Staff uncover a robot's charging socket and main switch every day, and need a cover that comes off by hand and can't go back upside down. Take as datum the point midway between socket and switch on the outer face of the steel panel that carries them, with z up: the outer skin is slightly bowed and leans, 25 mm behind the panel at the opening's foot and 23 mm at its top, and its opening reaches from x = -46 to 46 and from z = -23 to 17, with 10 mm upper corners; below it another shell's edge begins, and two screw wells of that shell, up to 13.6 mm across at x = -28 and 28, rise into the opening to z = -14.7. The socket stands 10 mm off the panel within x = -25 to -5, the switch 5 mm within x = 4 to 26, indoors, for 3,000 robots a year.

A cover for daily use shouldn't need screws or a hinge that can break. The panel behind is steel, so two 8 x 3 magnets hold this one. They are glued into posts at x = -36 and 36, outside the socket and the switch, and reach the panel's face.

It is moulded in ABS, 105 x 53 mm, and overlaps the opening all round. Its back follows the bowed skin at 0.3 mm, and its face stands 3 mm proud, with a 1.5 mm edge radius.

Short ribs at the top and both ends centre it in the opening with about 0.5 mm of play, so beyond that play the ribs take any side load, and the magnets' friction needs to carry only the cover's weight, some 0.2 N. A longer rib at the bottom is the key: it passes just over the lower shell's edge. Upside down it would lie at z = 22, above the opening's top at 17, and stand on the skin.

The model, in CadQuery:

```python
"""Port cover, drawn where it sits on the robot: the brief's datum is at (0, -238, 173), z is up, and -y points from the panel out to the skin."""

import math
import cadquery as cq

SIDES = {"left": -1, "right": 1}
WALL = 3
FLANK_R, FLANK, REAR_BOW, FRONT_BOW = 850, 10, 8, 18
SHELL_ROWS = [(130, 252.7, -263.5, 259, 110, 92), (270, 251.4, -252, 256, 107, 90), (410, 250.1, -224, 251, 103, 86)]
WAIST = [(320, 195), (178, 195, 90), (82, 252, 110), (-85, 150, 300), (-320, 150)]  # joint of the lower shell (the skirt) and the shell with the opening: y, z, radius
PORT_W, PORT_H, PORT_R, PORT_Z, PORT_EDGE = 106, 54, 18, 173, 1.5
PORT_NOTCH, PORT_PLAY, PORT_MAGNET_X = (46, 17, 10), 0.5, 36  # in the shell's edge: half width, top over PORT_Z, radius
PANEL_Y = -238


def sin(degrees):
    return math.sin(math.radians(degrees))


def cos(degrees):
    return math.cos(math.radians(degrees))


def tan(degrees):
    return math.tan(math.radians(degrees))


UP = (0, 0, 1)
BACK = (0, -1, 0)
RIGHT = (1, 0, 0)


def plan(z, half, rear, front, rear_r, front_r, inset=0):
    """The base from above at height z: straight sides, and bowed ends of tangent arcs."""
    ends = []
    for way, reach, arcs in ((1, front, [(front_r, 0, 90 - FRONT_BOW)]), (-1, -rear, [(FLANK_R, 0, FLANK), (rear_r, FLANK, 90 - REAR_BOW)])):
        arcs, last = [(r - inset, a, b) for r, a, b in arcs], arcs[-1][2]
        bow = (half - inset - sum(r * (cos(a) - cos(b)) for r, a, b in arcs)) / cos(last)
        start = cq.Vector(way * (half - inset), way * (reach - inset - sum(r * (sin(b) - sin(a)) for r, a, b in [*arcs, (bow, last, 90)])), z)
        ends.append([])
        for r, a, b in [*arcs, (bow, last, 180 - last), *[(r, 180 - b, 180 - a) for r, a, b in reversed(arcs)]]:
            middle, end = (start + cq.Vector(cos(t) - cos(a), sin(t) - sin(a), 0) * (way * r) for t in ((a + b) / 2, b))
            ends[-1].append(cq.Edge.makeThreePointArc(start, middle, end))
            start = end
    nose, tail = ends
    return cq.Wire.assembleEdges([
        *nose,
        cq.Edge.makeLine(nose[-1].endPoint(), tail[0].startPoint()),
        *tail,
        cq.Edge.makeLine(tail[-1].endPoint(), nose[0].startPoint()),
    ])


def peg(at, way, d, length, draft=0.7):
    """A boss or core pin that is d across at its start, and widens by its draft."""
    return cq.Solid.makeCone(d / 2, d / 2 + length * tan(draft), length, cq.Vector(*at), cq.Vector(*way))


def rib(plane, length, tip, height, draft=0.6):
    """A rib along the plane's x, its tip on the plane and its root height above."""
    grow = 2 * height * tan(draft)
    return (
        cq.Workplane(plane)
        .rect(length, tip)
        .workplane(offset=height)
        .rect(length + grow, tip + grow)
        .loft(ruled=True)
    )


def shell_flanks(inset):
    return cq.Solid.makeLoft([plan(*row, inset) for row in SHELL_ROWS])


inset = PORT_PLAY + 0.8
end, top, key = PORT_NOTCH[0] - inset, PORT_Z + PORT_NOTCH[1] - inset, WAIST[-1][1] + inset

# the plate: its outer edge is rounded while the block is still thick
cover = (
    cq.Workplane("XZ", origin=(0, PANEL_Y, PORT_Z))
    .placeSketch(cq.Sketch().rect(PORT_W, PORT_H).vertices().fillet(PORT_R))
    .extrude(40, taper=1)
    .intersect(cq.Workplane(obj=shell_flanks(-WALL)))
    .faces("<Y")
    .edges()
    .fillet(PORT_EDGE)
    .cut(cq.Workplane(obj=shell_flanks(-0.3)))
)

details = cq.Workplane()
for side in SIDES.values():  # two posts carry the magnets, and ribs at the top and both ends centre it in the notch
    at = (side * PORT_MAGNET_X, PANEL_Y, PORT_Z)
    details = (
        details.union(cq.Workplane(obj=peg(at, BACK, 11, 35)))
        .cut(cq.Workplane(obj=peg(at, BACK, 8.15, 3, -0.5)))
        .cut(cq.Workplane(obj=peg(at, BACK, 7, 22, -0.7)))
        .union(rib(cq.Plane((side * 26, PANEL_Y - 15, top), RIGHT, BACK), 12, 1.4, 20))
        .union(rib(cq.Plane((side * end, PANEL_Y - 15, PORT_Z - 12), UP, BACK), 12, 1.4, 20))
    )
details = details.union(rib(cq.Plane((0, PANEL_Y - 5, key), RIGHT, BACK), 24, 1.2, 30))  # the key rests over the skirt's edge; upside down it stands on the shell

# posts and ribs end halfway into the plate
result = cover.union(details.intersect(cq.Workplane(obj=shell_flanks(-WALL / 2))))
```
